Moulded caps, 20 mm across, climb clockwise inside a vibratory bowl and must cross its wall to a rail outside. Design the plate that takes the single row across.

Radii are from the bowl's axis, heights from the bench, angles anticlockwise from above.

- The row comes from a track that ends at 76°. Its face is at 384.5 mm at radius 195 and rises 8° inward to its edge at radius 169. That is bare metal, which gets a 1 mm sprayed lining after welding.
- It leaves at 19° onto a rail between radii 222 and 237, whose face is at 380.8 at mid-width.
- A fence bounds the outside, on an arc through radius 198 at 77°, 230.5 at 46.5° and 247 at 9°.
- Caps must lean on the fence and meet no rising step.
- The wall, radius 195 to 198, passes beneath; its rim can be cut to suit. A bulkhead stands underneath at 20°.
- A 2 mm guide will lie on top.
- Load: 11 caps, 11 x 1.3 = 14 g, shaken at 88 Hz.
- Yearly number: 200. Press dies are ruled out.

Caps stay on the fence if the plate goes on with the track's 8° bank, so I make it part of a cone. It is 2 mm 304 sheet, laser cut, rolled to the cone and TIG welded in.

Where the cone's tip lies decides the levels. With the tip on the bowl's axis, the plate would sink by (246 - 199) x tan 8° = 6.6 mm along the fence and end below the rail. I set the tip 35 mm off the axis, toward 315°. The surface then falls only about 2 mm along the fence.

Both joints step down. The plate starts 0.8 mm under the track and ends about 3 mm over the middle of the rail, so no cap runs against an edge.

The inner edge keeps the track's radius of 169 mm. The outer one follows the fence, so the plate widens from 30 mm at the track to 77 mm at the rail. A 1 mm lining, sprayed on after welding, gives the caps grip. The track gets the same, so the 0.8 mm step down stays.

The part in CadQuery (millimetres):

```python
"""Exit plate. It widens over the wall, and leads the row out to the rail."""

import math
import cadquery as cq

BOWL_R = 195
WALL_T = 3
SHEET_T = 2
BUTT_GAP = 0.04  # degrees left open for the weld at the end of a rolled cone
WALL_R = BOWL_R + WALL_T
RIM_Z = 376
NARROW_W = 26
TRACK_BANK = 8
EXIT_ANGLE = 76
EXIT_END, EXIT_APEX = 19, (25, -25, 414)
EXIT_FENCE = ((WALL_R, 77), (230.5, 46.5), (247, 9))
TRAY_R = 301


def sin(angle):
    return math.sin(math.radians(angle))


def cos(angle):
    return math.cos(math.radians(angle))


def tan(angle):
    return math.tan(math.radians(angle))


def polar(radius, angle):
    return radius * cos(angle), radius * sin(angle)


def circle_through(places):
    arc = cq.Edge.makeThreePointArc(*[cq.Vector(*polar(*place)) for place in places])
    return arc.arcCenter(), arc.radius()


def reach(places, angle):
    """How far from the axis the arc through three places lies at this angle."""
    centre, radius = circle_through(places)
    along = centre.dot(cq.Vector(*polar(1, angle)))
    return along + math.sqrt(radius ** 2 - centre.Length ** 2 + along ** 2)


def arc(radius, start, end):
    return (radius, start), (radius, (start + end) / 2), (radius, end)


def part_arc(places, start, end):
    """Three places from start to end on the arc through three others."""
    return [(reach(places, angle), angle) for angle in (start, (start + end) / 2, end)]


def cone_sheet(apex, slope, plan):
    """A conical sheet with square edges, whose upper face falls from the apex and covers the plan."""
    drop = TRAY_R * tan(slope)
    base = cq.Vector(*apex) - cq.Vector(0, 0, drop)
    cone = cq.Solid.makeCone(TRAY_R, TRAY_R / 10, 0.9 * drop, base, cq.Vector(0, 0, 1))
    upper = cq.Workplane(obj=cone).faces("%CONE").val()
    face = upper.intersect(plan.val()).Faces()[0]
    return face.thicken(-SHEET_T)


start, end = EXIT_ANGLE - BUTT_GAP, EXIT_END + BUTT_GAP
inner = [polar(*place) for place in arc(BOWL_R - NARROW_W, end, start)]
outer = [polar(*place) for place in part_arc(EXIT_FENCE, start, end)]

plan = (
    cq.Workplane("XY")
    .moveTo(*inner[0])
    .threePointArc(inner[1], inner[2])
    .lineTo(*outer[0])
    .threePointArc(outer[1], outer[2])
    .close()
    .extrude(2 * RIM_Z)
)

result = cq.Workplane(obj=cone_sheet(EXIT_APEX, TRACK_BANK, plan))
```
